- Closes the rear of a servo motor over its encoder, to IP65.
- Datum: centre of the joint face on the motor's rear shield; z rearward, y up.
- The shield has a 100 mm square face and an 89.9 mm spigot, 6 mm long, with an O-ring of 2 mm cord in an 86.8 mm groove.
- Four M4 threads for this part are in the motor's housing from z = -7, reached through clearance holes in the shield at (±29.2, ±45.2).
- Four other M4 cap heads, 7 mm across, stand on the shield at (±45.2, ±29.2). They must stay reachable from behind.
- Encoder: 50 mm across, from z = 11 to 35. Its lead runs out to 38 mm from the axis.
- An inverter lies above y = 50 and reaches back to z = 57.
- A driver for M8 bolts passes along each corner, at (±40.7, ±40.7).
- No load but handling. 3,000 a year.

This is a closed shell with one accurate seat. Die-casting it in A380 gives the shell its shape directly; only the joint face, the seat and four holes are machined.

The seat is 90 mm across and 7 mm deep, so the 6 mm spigot cannot bottom before the faces meet. The end wall is 3 mm thick and its inside lies at z = 40, 5 mm behind the encoder. The whole is 43 mm long.

The corners follow the bolt channels. Scallops leave about 1.3 mm round the shield's screw heads. Sides and bottom are bevelled over the last 11 mm. The end stays 65.4 mm wide at the top, just enough to seat two long screws at x = ±29.2, whose heads reach out to 32.7 and so end flush with its sides. The bevel leaves no such seat at the bottom, so the two lower screws sit on lugs 5 mm thick.

Two pockets at the top core out the metal between the round seat and the square outside, to keep the casting's walls even.

The part in CadQuery (millimetres):

```python
"""Encoder cover."""

import math
import cadquery as cq

FRAME = 100
CHANNEL_WALL, CHANNEL_R, RIDGE_R = 32.3, 8.3, 1.2  # corner channels for the M8 mounting bolts
CAST_CHANNEL_WALL = 33.3  # the same in this casting, where it leaves a wall beside the cover's screws
TIE_NEAR, TIE_FAR = 29.2, 45.2  # the eight tie screws
STOCK, LEAD_IN = 0.5, 0.5  # left on castings where they are machined; chamfer of bores and spigots
CLEAR = {3: 3.4, 4: 4.5, 5: 5.5}
SEAT_D = 90
REAR_SEAT_L = 7
COVER_L = 43
COVER_DRAFT = 0.8
SCALLOP_R = 5.4
COVER_WALL, COVER_LUG, BEVEL_L, COVER_END_W = 3, 5, 11, 66
COVER_WEDGE, COVER_WEDGE_DEPTH = [(12.6, 47.8, 2.8), (31.2, 35.7, 2.5), (31.2, 47.8, 2.5)], 36


def both_sides(*points):
    return [(side * x, y) for x, y in points for side in (1, -1)]


def four_ways(x, y):
    return both_sides((x, y), (x, -y))


SIDE_TIES, UPRIGHT_TIES = four_ways(TIE_FAR, TIE_NEAR), four_ways(TIE_NEAR, TIE_FAR)


def motor_section(wall=CHANNEL_WALL, inset=0):
    """The square section with its four corner channels, drawn in by the inset all round."""
    corner = CHANNEL_R - (wall - CHANNEL_WALL) + inset
    a, w = FRAME / 2 - inset, wall - inset
    outline = [
        (a, -w), (a, w), (w, w), (w, a), (-w, a), (-w, w),
        (-a, w), (-a, -w), (-w, -w), (-w, -a), (w, -a), (w, -w), (a, -w),
    ]
    return (
        cq.Sketch()
        .polygon(outline)
        .vertices("not(<X or >X or <Y or >Y)")
        .fillet(corner)
        .reset()
        .vertices("<X or >X or <Y or >Y")
        .fillet(RIDGE_R - inset)
        .reset()
    )


def cover_end(inset):
    """All that lies in front of the cover's bevelled end, or of a wall's thickness inside it."""
    spread = (FRAME - COVER_END_W) / BEVEL_L
    end_w = COVER_END_W - 2 * inset * (math.hypot(1, spread / 2) - spread / 2)
    wide = end_w + spread * COVER_L / 2
    return (
        cq.Workplane("XY", origin=(0, FRAME / 2, -2))
        .slot2D(FRAME + wide, wide, 90)
        .workplane(offset=COVER_L / 2 - inset + 2)
        .slot2D(FRAME + wide, wide, 90)
        .workplane(offset=COVER_L / 2)
        .slot2D(FRAME + end_w, end_w, 90)
        .loft(ruled=True)
    )


def cover_casting():
    room = (
        cq.Workplane("XY", origin=(0, 0, -STOCK))
        .circle(SEAT_D / 2 - STOCK)
        .extrude(COVER_L, taper=1.6)
        .intersect(cover_end(COVER_WALL))
    )

    height = COVER_L + STOCK
    front = motor_section(CAST_CHANNEL_WALL, height * math.tan(math.radians(COVER_DRAFT)))
    cover = (
        cq.Workplane("XY", origin=(0, 0, -STOCK))
        .placeSketch(motor_section(CAST_CHANNEL_WALL), front.moved(cq.Location(cq.Vector(0, 0, height))))
        .loft(ruled=True)
    )

    # Scallops round the heads of the shield's screws and of the cover's two lower ones
    scallop = cq.Sketch().rect(FRAME / 2, FRAME / 2).vertices().fillet(SCALLOP_R).reset()
    far = FRAME / 4 - SCALLOP_R
    for places, floor in ((SIDE_TIES, -1), (UPRIGHT_TIES[2:], COVER_LUG)):
        for x, y in places:
            cover = cover.cut(
                cq.Workplane("XY", origin=(x + math.copysign(far, x), y + math.copysign(far, y), COVER_L))
                .placeSketch(scallop)
                .extrude(floor - COVER_L, taper=COVER_DRAFT)
            )

    cover = cover.intersect(cover_end(0)).cut(room)

    # Pockets that core out the thick places between the round seat and the square outside
    corners = [c[:2] for c in COVER_WEDGE]
    outline = (
        cq.Sketch()
        .polygon(corners + corners[:1])
        .vertices("<X")
        .fillet(COVER_WEDGE[0][2])
        .reset()
        .vertices(">X")
        .fillet(COVER_WEDGE[1][2])
        .reset()
    )
    wedge = (
        cq.Workplane("XY", origin=(0, 0, -STOCK))
        .placeSketch(outline)
        .extrude(COVER_WEDGE_DEPTH, taper=1.8)
    )
    return cover.cut(wedge).cut(wedge.mirror("YZ"))


seat = SEAT_D / 2
machining = (
    cq.Workplane("XZ")
    .polyline([
        (0, -1), (FRAME, -1), (FRAME, 0), (seat + LEAD_IN, 0),
        (seat, LEAD_IN), (seat, REAR_SEAT_L), (0, REAR_SEAT_L),
    ])
    .close()
    .revolve(360, (0, 0, 0), (0, 1, 0))
)
bores = cq.Workplane("XY").pushPoints(UPRIGHT_TIES).circle(CLEAR[4] / 2).extrude(COVER_L)

result = cover_casting().cut(machining).cut(bores)
```
